The insulator carries a 36 kV conductor through an earthed plate, outdoors above and in oil below, with at least 630 mm of creepage. Heights are from the plate's top: a 110 mm hole at 0; a gasket 156 mm across and 4.8 mm thick on it; clamps pressing down at 31 with 37.5 kN on faces sloping 10°, reaching in to radius 69, with heels that lean 2° and bear on the flange's rim, at radius 79, from 14 up; earthed studs up to 60; a metal cap sealing the top at 418; and a spanner working just below -180. A stem up to 67 mm wide enters from below, its 66 mm collar pulled up at 381 with 11.7 kN through a 2 mm washer, while two ribs, 54 mm across, 9.5 wide and tapered 5°, rise to 397 and bring 70 N·m; its 38 mm sleeve and 30 mm rod continue upward, air must pass, the side pull is 1250 N at 597, and 3,000 are made yearly.

Outdoor creepage and oil inside suit glazed porcelain, turned from an extruded blank and fired. Firing moves sizes by up to 3%, so fits are loose and only the head, flange seat and rim are ground. A groove at the tail's root gives the wheel its run-out.

With bare porcelain, the gap of about 2 mm between the tail and the plate's hole can discharge. After grinding, the porcelain is therefore given a conductive, oil-proof coat from the flange's rim, across the seat, through the groove and down the tail to -20, past the plate's underside; the clamps earth it at the rim.

Four sheds, 198 to 183 mm across, give about 720 mm of creepage. Three would leave 640 mm, or 620 mm in a short-fired piece. The 72 mm bore still passes the 67 mm stem when 3% small. With the trunk at 104 mm, the side pull gives about 8 MPa at its foot.

The bore narrows to 41 mm at a shoulder 35 mm below the top, where the collar stops. Two blind grooves, 11 mm wide, share the ribs' 5° taper so that flank meets flank. Their chamfered mouths reach past the collar's washer and let air through.

The model, in FreeCAD:

```python
"""Insulator. With grinding stock on the head and on the flange's seat and rim, it is the porcelain as fired."""

from math import radians, sin, tan

import FreeCAD as App
import Part
from FreeCAD import Vector


def slope(degrees):
    return tan(radians(degrees))


CORE_DRAFT = 2
FLANGE_GASKET = (156, 105, 6)  # 15 Nm on the stud nuts; it clings to the tail by its bore
SQUEEZE = 0.2  # of the gasket's thickness, as fitted
TAIL_Z, TAIL_END_R, TAIL_ROOT_R = -180, 50, 53
FLANGE_Z = FLANGE_GASKET[2] * (1 - SQUEEZE)
FLANGE_R, FLANGE_RIM_Z, FLANGE_SLOPE = 79, 31, 10
RELIEF, ARRIS = 3, 1.5  # the groove at the tail's root, where the wheel runs out, and the chamfer of ground edges
BAND_Z = -20  # a conductive coat, too thin to draw, runs from the flange's rim down to here; earthed by the clamps, it screens the gap in the plate's hole
TRUNK_R, NECK_R, HEAD_Z = 52, 42, 418
SHEDS, SHED_Z, SHED_PITCH, SHED_R, SHED_STEP, SHED_SLOPE = 4, 100, 86, 99, 2.5, 28
SHED_RIM, TOP_SHED_RIM = (12, 6), (21, 20)  # depth, radius of the crown
SHED_UNDERCUT = 25
BORE_R, HEAD_BORE_R, SHOULDER_Z = 36, 20.5, HEAD_Z - 35  # as fired; the stem still passes a bore that is 4.5 small
GROOVE_R, GROOVE_W, GROOVE_H, GROOVE_MOUTH = 32.5, 11, 20, 2  # tapered like the collar's ribs; they also vent the room round it
RIB_DRAFT = 5


def outline(*corners):
    """A closed wire through the corners; a third number rounds that corner."""
    points = [Vector(c[0], c[1], 0) for c in corners]
    arcs, ends = [], []
    for i, corner in enumerate(corners):
        p = points[i]
        if len(corner) < 3:
            arcs.append(None)
            ends.append((p, p))
            continue
        radius = corner[2]
        back = (points[i - 1] - p).normalize()
        ahead = (points[(i + 1) % len(points)] - p).normalize()
        half = back.getAngle(ahead) / 2
        start = p + back * (radius / tan(half))
        end = p + ahead * (radius / tan(half))
        middle = p + (back + ahead).normalize() * (radius / sin(half) - radius)
        arcs.append(Part.Arc(start, middle, end).toShape())
        ends.append((start, end))
    edges = []
    for i, arc in enumerate(arcs):
        if arc:
            edges.append(arc)
        edges.append(Part.LineSegment(ends[i][1], ends[(i + 1) % len(ends)][0]).toShape())
    return Part.Wire(edges)


def flange_top(r):
    return FLANGE_RIM_Z + (FLANGE_R - r) * slope(FLANGE_SLOPE)


def flange_rim(z):
    """The rim leans like the clamps' drafted heels."""
    return FLANGE_R + (FLANGE_RIM_Z - z) * slope(CORE_DRAFT)


def flange_edge(stock):
    """The flange's ground rim with both chamfers, from the seat upward."""
    low, high = FLANGE_Z + ARRIS, FLANGE_RIM_Z - ARRIS
    top = FLANGE_R - ARRIS + stock
    return [(flange_rim(low) - ARRIS, FLANGE_Z - stock), (flange_rim(low) + stock, low), (flange_rim(high) + stock, high), (top, flange_top(top))]


def tapered_slot(length, width, radius, height, taper):
    """A rounded rectangle, drawn upward from the shoulder and narrowing by the taper."""
    wires = []
    for z, inset in ((0, 0), (height, height * slope(taper))):
        x, y, r = length / 2 - inset, width / 2 - inset, radius - inset
        wire = outline((-x, -y, r), (x, -y, r), (x, y, r), (-x, y, r))
        wire.translate(Vector(0, 0, SHOULDER_Z + z))
        wires.append(wire)
    return Part.makeLoft(wires, True, True)


stock = 0

corners = [(BORE_R, TAIL_Z, 2), (TAIL_END_R, TAIL_Z, 1), (TAIL_ROOT_R, FLANGE_Z + RELIEF / 2, 1.4),
           (TAIL_ROOT_R + RELIEF, FLANGE_Z + RELIEF / 2, 1.4), (TAIL_ROOT_R + RELIEF, FLANGE_Z - stock),
           *flange_edge(stock), (TRUNK_R, flange_top(TRUNK_R), 4)]
for k in range(SHEDS):
    r, z = SHED_R - k * SHED_STEP, SHED_Z + k * SHED_PITCH
    root, (rim, crown) = (NECK_R, TOP_SHED_RIM) if k == SHEDS - 1 else (TRUNK_R, SHED_RIM)
    corners += [(TRUNK_R, z + (r - TRUNK_R) * slope(SHED_UNDERCUT), 5), (r, z, 5), (r, z + rim, crown),
                (root, z + rim + (r - root) * slope(SHED_SLOPE), 10)]
corners += [(NECK_R, HEAD_Z - ARRIS), (NECK_R - ARRIS - stock, HEAD_Z + stock), (HEAD_BORE_R + ARRIS + stock, HEAD_Z + stock),
            (HEAD_BORE_R, HEAD_Z - ARRIS), (HEAD_BORE_R, SHOULDER_Z, 1), (BORE_R, SHOULDER_Z, 1)]

profile = Part.Face(outline(*corners))
profile.rotate(Vector(0, 0, 0), Vector(1, 0, 0), 90)
insulator = profile.revolve(Vector(0, 0, 0), Vector(0, 0, 1), 360)
insulator = insulator.cut(tapered_slot(2 * GROOVE_R, GROOVE_W, 3, GROOVE_H, RIB_DRAFT))
insulator = insulator.cut(tapered_slot(2 * (GROOVE_R + GROOVE_MOUTH), GROOVE_W + 2 * GROOVE_MOUTH, 3 + GROOVE_MOUTH,
                                       2 * GROOVE_MOUTH, 45))

result = insulator
Part.show(result)
```
